A navigation lidar must stand 37 mm above a robot's deck to look over its nose, and keep its heading when it is taken off and put back. Seen from the lidar's axis, the deck has two 4 mm dowels at y ±32.5 that stand 4 mm up, their spacing true only to about 0.1 mm, and four M4 screws from below on a 46 mm square. The lidar is 66 mm across and weighs 0.3 kg. It takes four M3 screws from below on a 28 mm square and two 4 mm dowels at y ±20, in round holes of 4.02 mm; its lead leaves downward at x −20, with a 12 mm way through the deck. The roof round the seat has a 76 mm hole. Rain, −20 to +60 °C; 150 a year.

Everything sits round one axis, so the seat is turned from 6061 bar, then drilled and powder coated, with the dowels' holes, the slot and the threads plugged: a coat of 0.06 mm a side would shut the dowels out. It is 74 mm across, which leaves 1 mm to the roof's hole.

- It is a cup upside down: a 5 mm top and a 9 mm wall. The hollow gives room for the lidar's screw heads and its lead; the wall takes the M4 threads, 10 mm deep.
- Two round holes would fit the deck's dowels only if their spacing were true to about 0.02 mm. So one hole is reamed to 4.02 mm and locates, and the other is a slot, 4.05 × 5 mm, that points at it and only sets the heading.
- The play that is left at the deck, (0.01 + 0.025) / 65, is 0.03° each way. The lidar's own holes add (0.01 + 0.01) / 40, another 0.03°. Together that is 0.06° each way, and the screws fix it.
- In the top, two dowels are pressed in for the lidar, and a 12 mm hole passes the lead. The lidar's holes are both round, so the spacing of these dowels must be true to about 0.02 mm: their holes are reamed in one setting.

The model, in OpenSCAD:

```openscad
// Lidar seat.

$fn = 180;
eps = 0.01;

GRIP = 0.02;  // a pressed dowel's hole is so much smaller than the dowel
SLIDE = 0.02;
DOWEL = 4;  // ISO 2338
DOWEL_SLOT_W = DOWEL + 0.05;  // one of the deck's dowels locates in a reamed hole, the other clocks in this slot, its width held within 0.02
DOWEL_SLOT_L = DOWEL + 1;
DECK_Z = 235;
SEAT_D = 74;
SEAT_TOP = 272;
SEAT_BOLTS = 46;
LIDAR_BOLTS = 28;
LIDAR_LEAD = -20;
LIDAR_WAY = 12;
SEAT_PINS = 65;
SEAT_PIN_DEPTH = 6;
LIDAR_PINS = 40;

PITCH = 0.7;  // M4
CLEARANCE = 3.4;  // M3

SEAT_H = SEAT_TOP - DECK_Z;
SEAT_DECK = 5;
SEAT_BORE = 56;
SEAT_CHAMFER = 0.5;
SEAT_FILLET = 3;

module at_corners(length, width) {
    for (i = [-1, 1], j = [-1, 1])
        translate([i * length / 2, j * width / 2, 0]) children();
}

// A blind hole up from the underside, with the drill's point at its end.
module plain(d, depth) {
    rotate_extrude()
        polygon([[0, -eps], [d / 2, -eps], [d / 2, depth], [0, depth + d / 2 / tan(70)]]);
}

module tapped(d, depth, pitch) {
    translate([0, 0, -eps]) cylinder(d = d, h = depth + eps);
    plain(d - pitch, depth + 3 * pitch);
}

// A hole through the seat's deck.
module passing(d) {
    translate([0, 0, SEAT_H - SEAT_DECK - eps]) cylinder(d = d, h = SEAT_DECK + 2 * eps);
}

module dowel_slot() {
    translate([0, 0, -eps])
        linear_extrude(SEAT_PIN_DEPTH + eps)
            hull()
                for (j = [-1, 1])
                    translate([0, j * (DOWEL_SLOT_L - DOWEL_SLOT_W) / 2]) circle(d = DOWEL_SLOT_W);
}

module seat_body() {
    r = SEAT_D / 2;
    bore = SEAT_BORE / 2;
    rotate_extrude()
        polygon([
            [0, SEAT_H - SEAT_DECK],
            [bore, SEAT_H - SEAT_DECK],
            [bore, SEAT_CHAMFER],
            [bore + SEAT_CHAMFER, 0],
            [r - SEAT_CHAMFER, 0],
            [r, SEAT_CHAMFER],
            for (a = [0:5:90])
                [r - SEAT_FILLET + SEAT_FILLET * cos(a), SEAT_H - SEAT_FILLET + SEAT_FILLET * sin(a)],
            [0, SEAT_H]
        ]);
}

module lidar_seat() {
    difference() {
        seat_body();

        at_corners(SEAT_BOLTS, SEAT_BOLTS) tapped(4, 10, PITCH);
        translate([0, SEAT_PINS / 2, 0]) plain(DOWEL + SLIDE, SEAT_PIN_DEPTH);
        for (j = [-1, 1])
            translate([0, j * LIDAR_PINS / 2, 0]) passing(DOWEL - GRIP);
        at_corners(LIDAR_BOLTS, LIDAR_BOLTS) passing(CLEARANCE);
        translate([LIDAR_LEAD, 0, 0]) passing(LIDAR_WAY);

        translate([0, -SEAT_PINS / 2, 0]) dowel_slot();
    }
}

lidar_seat();
```
